- The part tows the moving end of a cable chain behind a travelling saddle.
- Datum: the saddle's rear edge at its top face, on the chain's end line; y to the rear.
- Saddle: 30 mm steel with M10 threads at x = ±35, y = -35. An upright rib stands at y = -95 and further forward.
- Chain: 190 wide, centred at y = 125. Its end bracket lies on top and has 6.6 mm holes at y = 44 and y = 181, x = 0. The chain leaves toward +x, level with its bracket.
- Load at the chain's middle: 200 N down and 200 N either way along x, reversing at each stroke.
- Dusty; 20 a year.

This is a short cantilever that must not wag. A flat plate of 8 mm S235 does it, laser cut, tapped and painted, with no bend.

It is 120 wide and 280 long: 60 lies on the saddle and 220 stands out, just to the chain's far side. At the saddle's edge the 200 N makes 25 N m. The section of 120 x 8 has 1,280 mm³, so the stress is 20 MPa, and the chain's middle sinks by about 0.1 mm.

The sideways pull acts 160 behind the two M10 screws. That is 32 N m, or about 460 N on each at 70 mm spacing, which friction under the heads holds. The M6 threads for the chain are cut straight into the plate; 8 mm is more than one diameter, so no nuts are needed underneath.

CAD program (CadQuery, mm):

```python
"""X chain driver, drawn from the middle of the saddle's top face: the brief's datum lies at x = 100, y = 455, z = 0."""

import cadquery as cq

CLEAR = {3: 3.4, 4: 4.5, 5: 5.5, 6: 6.6, 8: 9, 10: 11, 12: 13.5, 16: 17.5}  # ISO 273 medium
RAIL_BEAM = (200, 300, 10)
RAIL_BEAM_Y = (1630, 2370)
X_RAIL_Y = (1600, 2400)
X_TRAY = (2250, 220, 80, 3)
BED_BACK = RAIL_BEAM_Y[1] + RAIL_BEAM[0] / 2
X_CHAIN_W = 190
X_DRIVER_U = 100
SADDLE_Y = sum(X_RAIL_Y) / 2


def shifted(points, dx, dy):
    return [(x + dx, y + dy) for x, y in points]


def chain_screws(width):
    return [(0, -width / 2 + 14), (0, width / 2 - 39)]


X_DRIVER_SCREWS, X_DRIVER_T = [(X_DRIVER_U + u, 420) for u in (-35, 35)], 8
X_CHAIN_V = BED_BACK + X_TRAY[1] / 2 - SADDLE_Y
X_DRIVER_Y = (395, X_CHAIN_V + X_CHAIN_W / 2)

driver = (
    cq.Workplane("XY")
    .moveTo(X_DRIVER_U, sum(X_DRIVER_Y) / 2)
    .rect(120, X_DRIVER_Y[1] - X_DRIVER_Y[0])
    .extrude(X_DRIVER_T)
    .edges("|Z")
    .fillet(8)
    .faces(">Z")
    .workplane(origin=(0, 0, 0))
    .pushPoints(X_DRIVER_SCREWS)
    .hole(CLEAR[10])
    .faces(">Z")
    .workplane(origin=(0, 0, 0))
    .pushPoints(shifted(chain_screws(X_CHAIN_W), X_DRIVER_U, X_CHAIN_V))
    .hole(6)
)

result = driver
```
